The head of a stage figure turns on a slim stalk, and this part is its upright. Its foot is welded into a disc with an 8.1 mm bore, 9 mm deep. Measured from the disc's top face, an upright head plate, 86 mm wide and 76 mm high, is centred at 114.5 mm and welded against the stalk's rear side.

The plate has four 11 mm holes, 68 mm apart across and 58 mm apart in height, which must stay free for bolts. The head weighs 1 kg and turns a quarter turn each way. Someone pulling at a mask may load the plate's centre with 60 N. It works indoors under a costume, and 60 a year are needed.

At the top of the disc, the mask load makes 60 × 114.5 = 6.9 N m. In 8 mm round bar that is 6,870 / 50.3 = 137 MPa, well below the yield of S355. A 6 mm bar would reach 324 MPa and leave almost nothing in hand.

The rod is sawn from bright bar, and its drawn surface goes into the disc's bore as it is. It is 142 mm long. Nine millimetres fill the bore and hold it upright for welding, and 133 mm stand above.

The head plate starts 76.5 mm up, so the rod backs it for 56.5 mm. That gives two long seams and ends below the plate's top edge. Running up the middle, the rod stays clear of all four bolt holes. Both ends are faced and chamfered by 0.5 mm.

CAD program (build123d, mm):

```python
"""Neck rod."""

from build123d import *

PLATE = 6
LEAD_IN = 0.5
PILOT = 3
NECK_D = 8
NECK_L = 133
UP = (Align.CENTER, Align.CENTER, Align.MIN)


def round_bar(d, z0, z1, mode=Mode.ADD):
    """A cylinder on the z axis of the piece that is being built."""
    with Locations((0, 0, z0)):
        Cylinder(d / 2, z1 - z0, align=UP, mode=mode)


def end_edges(part, *ends):
    """The round edges at the lowest (0) or highest (-1) end of a piece."""
    levels = part.edges().filter_by(GeomType.CIRCLE).group_by(Axis.Z)
    return [edge for end in ends for edge in levels[end]]


with BuildPart() as rod:
    round_bar(NECK_D, -PLATE - PILOT, NECK_L)
    chamfer(end_edges(rod, 0, -1), LEAD_IN)

result = rod.part
```
